In a dust station, dirt rises through a flat channel to a bag. This piece closes the channel's open back and leads into the bag's chamber. Datum: the channel's open rim at x 0, x forward, y from the station's middle, z from the floor.
- Channel: ABS, walls 2 mm. Its rim follows a band round three circles: radius 23 at y ±13, z 36.75, and radius 22 at y 50, z 165.
- Chamber wall behind: 3 mm thick, at x −3 at z 212.5, leaning away by 0.52 degrees toward the floor. Hole 36.1 mm at y 50, z 165, with a 3 mm thick foam ring inside round it.
- That wall has no ribs between y 0 and 90 below z 130, and must be propped here.
- A buttress at y 0, up to z 22.5, bears on this piece at x −2.
- Suction: 18 kPa in channel and chamber.
- 40,000 a year.

The cover is a lid, a pipe and a prop in one. ABS matches the channel, so the two can be welded, and it can be cemented to the chamber.

A 2 mm plate follows the channel's rim. At its widest it spans 68 mm, and even as a simple strip it would see 0.75 x 0.018 x 68² / 4 = 16 MPa, well under ABS's strength. A 1.5 mm high rim inside the channel's walls locates it for welding.

A 36 mm spigot with a 32 mm bore goes through the chamber's hole and ends about 1.5 mm past the wall, inside the foam ring, so that dirt can't escape beside the bag.

Two slanting lands, 2.4 mm wide, fill the gap to the chamber from z 66 to 142. Their faces are cut to the wall's lean, from 1.6 to 2.3 mm high, so the cement joint is even. Through them the closed channel stiffens the wall where it has no ribs.

The part in CadQuery (millimetres):

```python
"""Riser cover. Cemented to the bag chamber along two lands, so that the riser, the flat channel, stiffens that wall.
The channel's open rim, x 0 in the brief, lies at x -211 here; y and z are the brief's."""

import math
import cadquery as cq

DRAFT = 0.6
WALL = 2
STATION_DRAFT = 0.52
MOUTH_W, MOUTH_Z = 54, (22.5, 51)  # the opening at the channel's foot: its width, and its lower and upper edge
CHAMBER_X, CHAMBER_Y, CHAMBER_Z = (-331, -214), (-29, 177), (57, 212.5)
RISER_X = (-211, -189.2)
BAG_INLET = (50, 165)
SIDES = (1, -1)


def polar(r, angle, about=(0, 0)):
    return about[0] + r * math.cos(math.radians(angle)), about[1] + r * math.sin(math.radians(angle))


def bearing_of(a, b):
    return math.degrees(math.atan2(b[1] - a[1], b[0] - a[0]))


def hull(x, *circles):
    """The outline that a band takes round circles (centre, radius), listed counter-clockwise, drawn at x."""
    pairs = list(zip(circles, circles[1:] + circles[:1]))
    leaves = [bearing_of(a, b) - math.degrees(math.acos((ra - rb) / math.dist(a, b))) for (a, ra), (b, rb) in pairs]
    first, r = circles[0]
    outline = cq.Workplane("YZ", origin=(x, 0, 0)).moveTo(*polar(r, leaves[0], first))
    for (_, (b, rb)), start, end in zip(pairs, leaves, leaves[1:] + leaves[:1]):
        outline = outline.lineTo(*polar(rb, start, b)).threePointArc(
            polar(rb, start + (end - start) % 360 / 2, b), polar(rb, end, b)
        )
    return outline.close()


def cone(d, x0, x1):
    """A round post or core pin at the bag inlet, d across at x0 and narrowing toward x1."""
    depth = abs(x1 - x0)
    tip = d / 2 - depth * math.tan(math.radians(DRAFT))
    return cq.Workplane(
        obj=cq.Solid.makeCone(d / 2, tip, depth, cq.Vector(x0, *BAG_INLET), cq.Vector(math.copysign(1, x1 - x0), 0, 0))
    )


def riser_outline(x, by=0):
    return hull(x, *(((s * (MOUTH_W / 2 - 14), sum(MOUTH_Z) / 2), 23 - by) for s in (-1, 1)), (BAG_INLET, 22 - by))


x = RISER_X[0]

# the chamber's drafted wall trims the lands
lean = (CHAMBER_Z[1] - CHAMBER_Z[0]) * math.tan(math.radians(STATION_DRAFT))
chamber = (
    cq.Workplane("XZ", origin=(0, CHAMBER_Y[1], 0))
    .polyline([
        (CHAMBER_X[0], CHAMBER_Z[0]),
        (CHAMBER_X[1] - lean, CHAMBER_Z[0]),
        (CHAMBER_X[1], CHAMBER_Z[1]),
        (CHAMBER_X[0], CHAMBER_Z[1]),
    ])
    .close()
    .extrude(CHAMBER_Y[1] - CHAMBER_Y[0])
)

cover = riser_outline(x).extrude(-WALL)
for s in SIDES:
    land = hull(x - WALL, ((10 + s * 13, 66), 1.2), ((41 + s * 13, 142), 1.2)).extrude(-3)
    cover = cover.union(land.cut(chamber))

rim = riser_outline(x, WALL + 0.15).extrude(1.5).cut(riser_outline(x, WALL + 1.4).extrude(1.5))
cover = cover.union(rim)

cover = cover.union(cone(36, x - WALL, CHAMBER_X[1] - 5))
cover = cover.cut(cone(32, CHAMBER_X[1] - 5, x))

result = cover
```
